Sheet panels close the openings of a welded tube frame, and each is held at four points near its corners. I need the small piece on the frame that takes the screw.

Datum: the face of the 40 mm rail that looks into the opening is z = 0, and the frame's outer side is y = 0. The panel is 1.5 mm thick, and its back lies at y = 2.5. Its M5 button screws are 8 mm long and sit at z = 15.

A panel weighs nearly 5 kg and is taken off for service. Two more of these pieces serve as earth points, with an M5 screw and a cable lug. The frame is painted after welding. At 18 for each machine, that comes to 1,080 a year.

Each screw bears only about 12 N, so thread and weld set the size. At a thousand a year the piece should be one flat cut: laser-cut mild steel, welded by its straight edge to the rail.

It is 6 mm thick. The screw passes 1.5 mm of panel and has 6.5 mm left, so it fills the whole M5 thread. That is more than seven turns, which stand repeated use without a nut.

The tab is 30 mm wide, for a weld long enough to take knocks, and 26 mm high. The hole sits 15 mm from the welded edge, with 11 mm of metal beyond it. The two free corners are rounded to 5 mm, since hands reach past them into the cabinet. The same thread takes the earth screw. All threads are masked before the frame is painted, and on the two earth points so is the face under the lug, since paint there would insulate it.

CAD program (CadQuery, mm):

```python
"""Panel tab. The origin is on the screw's axis, in the face that meets the panel: y = 2.5, z = 15 from the brief's datum."""

import cadquery as cq

TAB_SIZE, TAB_HOLE = (30, 6, 26), 15  # TAB_HOLE: from the welded edge

w, t, h = TAB_SIZE
tab = (
    cq.Workplane("XY", origin=(0, 0, -TAB_HOLE))
    .box(w, t, h, centered=(True, False, False))
    .edges("|Y and >Z")
    .fillet(5)
    .faces("<Y")
    .workplane(origin=(0, 0, 0))
    .hole(5)
)

result = tab
```
